When a robot's sliding bed is drawn forward, a spring plunger has to catch it there. This part sits on the bed between two square stubs of 20 mm whose facing sides are 330 mm apart. Take y from the front stub's face and x from the bed's centreline. Plastic caps cover the stubs from x 330 to 346 and stand 3 mm proud of their sides. The 10 mm pin points inward at the stubs' mid-height. Its tip springs to x 339 and withdraws to x 347, and it must catch at y 310. On the way there it should ride along the part, so that nobody has to hold the knob. Braking a loaded bed puts 1.1 kN on the pin along y. It works outdoors; 300 a year.

The pin needs an edge to ride on and one notch to drop into, so the part is a flat strip from stub to stub with its outer edge at x 345. The sprung pin rests on that edge, and withdrawn it clears it by 2 mm.

The notch is 10.3 mm wide, which leaves the bed 0.3 mm of play, and 8 mm deep. The pin enters 6 mm and never touches the bottom. The round pin touches the notch's flat side along a line. In S235, 1.1 kN presses that line into a flat about 0.3 mm wide and some two thousandths of a millimetre deep, which does no harm. Behind the notch 17 mm of the strip's 25 mm width remains.

Both ends are cut back beyond x 329.5, half a millimetre clear of the plastic caps. What is left, 9.5 mm wide, reaches the stubs' sides and is welded there. This neck is the weakest section: the pin's load passes 17 mm beside its middle and bends it with up to 19 N m. In 5 mm S235 its edges begin to yield at 18 N m, and it yields right through at 26 N m. That is too little for a load that returns with every braking, so the strip must begin at x 315 instead of 320: the neck is then 14.5 mm wide, is bent with up to 22 N m and begins to yield at 41 N m. The laser cuts outline and notch in one go, and the strip is powder coated with the bed. The notch is masked for that, since up to 0.1 mm of powder on each side would take most of the pin's play; grease keeps the bare steel from rusting.

The part in build123d (millimetres):

```python
"""Lock bar.

y = 0 lies 40 mm ahead of the front stub's face, so the notch is at y 350 here; z = 0 is the strip's underside.
"""

from build123d import *

EDGE = 0.5
CHAMFER = 1
RUNNER_X = 335
RUNNER = (30, 15, 2)
RUNNER_OUT = RUNNER_X + RUNNER[0] / 2
GUIDE = (15, 30, 3)  # the fixed angle outside the caps, which carries the pin: width, height, wall
SMALL_TUBE = (20, 20, 1.5)
BED_TRAVEL = 350
GLIDE_WALL = 3
GLIDE_L = 16
SLIDE_PLAY = 1
STUB_END, TIES_Y = RUNNER_OUT - GUIDE[2] - SLIDE_PLAY - GLIDE_WALL, (-315, 30, 380)  # where the stubs end in x, and the middles in y of the three stubs on this side of the bed; this strip joins the last two
LOCK_Y = 0
LOCK_T, LOCK_EDGE, LOCK_NOTCH = 5, 345, (10.3, 8)  # the strip's thickness, its outer edge in x, and the notch's width and depth
LOCK_BAR_X = 320


def span(pair):
    return pair[1] - pair[0]


x = LOCK_BAR_X
ends = (TIES_Y[1] + SMALL_TUBE[0] / 2, TIES_Y[2] - SMALL_TUBE[0] / 2)
notch_y = LOCK_Y + BED_TRAVEL
notch_w = LOCK_NOTCH[0]

glide = SMALL_TUBE[0] + 2 * (GLIDE_WALL + EDGE)
with BuildPart() as strip:
    with BuildSketch():
        with Locations((x, ends[0])):
            Rectangle(LOCK_EDGE - x, span(ends), align=(Align.MIN, Align.MIN))
        with Locations(*[(STUB_END + GLIDE_WALL - GLIDE_L - EDGE, y) for y in TIES_Y]):
            Rectangle(2 * GLIDE_L, glide, align=(Align.MIN, Align.CENTER), mode=Mode.SUBTRACT)
        with Locations((LOCK_EDGE, notch_y)):
            RectangleRounded(2 * LOCK_NOTCH[1], notch_w, CHAMFER, mode=Mode.SUBTRACT)
    extrude(amount=LOCK_T)

result = strip.part
```
